- Where it works: at the top of a forklift's moving mast frame, one on each side. It ties the cross head, which the lift rods push up, to the rail and to the crown above.
- Datum: the rail's rear face and the cross head's top; mm.
- The crown's underside is 221 above the cross head. Its rear edge is 103 behind the rail. The cross head's rear edge is 90 behind the rail.
- Each lift rod pushes 63 behind the rail's rear face, with 27.6 kN at the relief valve's pressure.
- As the frame rises it passes a fixed tie, whose edge is 118 behind the rail.
- The rod's screw head, in the cross head, begins 9 outside the rail's back. This part must stay inside that back.
- The chain sheaves' axis is 35 behind the rail and 131 above the cross head; the 10 hole lies on it.
- 600 a year.

The rod pushes behind the rail, so it tries to bend the cross head upward: 27.6 kN × 63 = 1.74 kN m on each side. An upright plate between cross head, rail and crown takes that in its own plane, where it is stiffest.

It is S355, 12 thick, cut as a plain rectangle of 103 × 221 that fills the space and is welded along three edges. If it carried the moment alone, its section at the rail would see 1.74 million / (12 × 221² / 6) = 18 MPa, and 10 MPa of shear. The thickness therefore serves the welds more than the strength.

Its rear edge lines up with the crown's, stands 13 past the cross head's and passes the fixed tie with 15 to spare. Two small holes, 10 and 8, are drilled in a jig.

CAD program (FreeCAD, mm):

```python
"""Head plate. x runs forward from the truck's tail and y up from the floor; the rail's rear face is at x = 1408, the cross head's top at y = 1949."""

import FreeCAD as App
import Part
from FreeCAD import Vector

RAIL = (150, 60, 20)
INNER_X = 1483
INNER_BACK = INNER_X - RAIL[0] / 2
CROSS_HEAD_Z = 1909
CROSS_HEAD_T = 40
HEAD_PLATE_X = 1305
HEAD_PLATE_T = 12
CROWN_Z = 2170
HEAD_PLATE_HOLE = (1393, 2125)
SHEAVE_AT = (1373, 2080)


def head_plate(rear, thickness, *openings):
    bottom = CROSS_HEAD_Z + CROSS_HEAD_T
    plate = Part.makeBox(INNER_BACK - rear, CROWN_Z - bottom, thickness, Vector(rear, bottom, 0))
    for diameter, (x, y) in openings:
        plate = plate.cut(Part.makeCylinder(diameter / 2, thickness + 2, Vector(x, y, -1)))
    return plate


result = head_plate(HEAD_PLATE_X, HEAD_PLATE_T, (10, SHEAVE_AT), (8, HEAD_PLATE_HOLE))
Part.show(result)
```
